- Where the cord leaves a pool robot's charging plug, this part keeps it from kinking and from being pulled out.
- Datum: outer end face of the plug, on the cord's axis; outward is positive (mm).
- Plug: end wall 2.4 thick with a round hole 16 across; its end face is 42 across.
- Cord: round, 7 across, bonded in place.
- It goes in from outside, after the plug is moulded.
- The plug comes off its magnets at about 6 N, often because someone pulls the cord sideways.
- Wet hands, sun, chlorine, and being trodden on.
- One for each plug, so 40,000 a year.

A cord breaks where it passes at once from stiff to free. The relief is therefore a TPU sleeve that gets softer along its length.

- It reaches 49 mm out of the plug. Its outside shrinks from 14.4 mm across behind the flange to 10.8 mm at the end.
- Four grooves, 1.2 mm deep and 7.5 mm apart, let it bend there first. At the last one 1.25 mm of wall is left round the cord.
- A flange 38 mm across covers the hole and spreads a sideways pull over the plug's end.
- A groove 2.4 mm wide sits on the plug's wall. The barb behind it is 17.6 mm across, so it squeezes through the 16 mm hole and then holds by 0.8 mm all round.
- The 7 mm bore runs right through, which gives the bond 54 mm of length.
- Two slides form the grooves, and the core forms the bore.

The model, in build123d:

```python
"""Strain relief."""

from build123d import *

PLUG_WALL = 2.4
RELIEF_R, RELIEF_NECK, RELIEF_L, CORD_D = 19, 7, 49, 7

neck, bore, start = RELIEF_NECK, CORD_D / 2, 16
ribs = [corner for k in range(4) for z in [start + 7.5 * k] for r in [neck - 0.35 * k] for corner in ((r, z), (r - 1.2, z + 0.2), (r - 1.2, z + 1.6), (r - 0.1, z + 1.8))]
with BuildPart() as relief:
    with BuildSketch(Plane.XZ):
        with BuildLine():
            Polyline((bore, RELIEF_L), (bore, -PLUG_WALL - 3), (neck + 0.5, -PLUG_WALL - 3), (neck + 1.8, -PLUG_WALL - 0.6), (neck + 1.8, -PLUG_WALL), (neck + 1, -PLUG_WALL), (neck + 1, 0), (RELIEF_R, 0), (RELIEF_R, 1.2))
            ThreePointArc((RELIEF_R, 1.2), (15, 4.4), (10, 6.3))
            ThreePointArc((10, 6.3), (7.9, 8), (neck + 0.2, 11))
            Polyline((neck + 0.2, 11), *ribs, (neck - 1.6, RELIEF_L), (bore, RELIEF_L))
        make_face()
    revolve(axis=Axis.Z)

result = relief.part
```
